A drone's satellite receiver, with its compass, stands on a thin mast away from the power cables. This is the mast's foot.

Datum: the mast's axis on the hub's upper face.
- Hub: a plate tongue 26 mm wide. An M4 screw comes up through it on the axis and stands 8 mm proud. The tongue also has a 2 mm hole, 7.5 mm to the right of the axis, for a spring pin that sets the heading.
- Mast: a carbon rod, 5 mm across, whose lower end stands 31 mm above the plate. It carries a 30 g receiver about 100 mm higher.
- The rotors shake the hub at up to 78 Hz; the mast should ring above that.
- The compass must not be disturbed by the foot.
- Rain and spray. 300 a year.

Near a compass the foot may not be magnetic, and it is round about the mast's axis, so I turn it from 6061-T6.

To keep the mast stiff, as little of the thin rod as possible should be free. The foot therefore rises to 46 mm and holds the rod's lowest 15 mm in a 5.1 mm bore, with room for adhesive. I estimate that the mast rings at 86 Hz, not far above 78, so a tap test must confirm it.

The flange is 20 mm across and 3 thick, inside the 26 mm tongue. A short cone leads up to an 11 mm stem, which tapers above 30 mm to 8 at the top, where bending is least.

An M4 thread, 11 mm deep, takes the screw's 8 mm. One screw alone would let the foot turn, and the compass with it, so a 2 mm hole in the flange holds the pin.

The part in build123d (millimetres):

```python
"""Mast foot."""

from build123d import *

PITCH = {3: 0.5, 4: 0.7, 5: 0.8}  # ISO metric coarse
DRILLED_PLAY = 0.1
MAST_PIN_D = 2
MAST_PIN_Y = -7.5
MAST_FOOT_D, MAST_STEM_D, MAST_NECK_D, MAST_FLANGE_H, MAST_STEM_H, MAST_FOOT_H = 20, 11, 8, 3, 30, 46
MAST_D = 5
MAST_SEAT = 15
MAST_TAP = 11
DOWN = (Align.CENTER, Align.CENTER, Align.MAX)


def blind_hole(d, depth):
    Cylinder(d / 2, depth, align=DOWN, mode=Mode.SUBTRACT)


def tapped_hole(d, depth):
    blind_hole(d, depth)
    blind_hole(d - PITCH[d], depth + 3 * PITCH[d])


def facing(point, direction):
    """A place whose +z points out of the face that a hole is made in, or that a screw bears on."""
    return Location(Plane(point, z_dir=direction))


with BuildPart() as foot:
    with BuildSketch(Plane.XZ):
        Polygon((0, 0), (MAST_FOOT_D / 2, 0), (MAST_FOOT_D / 2, MAST_FLANGE_H), (MAST_STEM_D / 2, MAST_FLANGE_H + 2), (MAST_STEM_D / 2, MAST_STEM_H),
                (MAST_NECK_D / 2, MAST_FOOT_H), (0, MAST_FOOT_H), align=None)
    revolve(axis=Axis.Z)
    with Locations((0, 0, MAST_FOOT_H)):
        blind_hole(MAST_D + DRILLED_PLAY, MAST_SEAT)
    with Locations(facing((0, 0, 0), (0, 0, -1))):
        tapped_hole(4, MAST_TAP)
    with Locations((0, MAST_PIN_Y)):
        Hole(MAST_PIN_D / 2)

result = foot.part
```
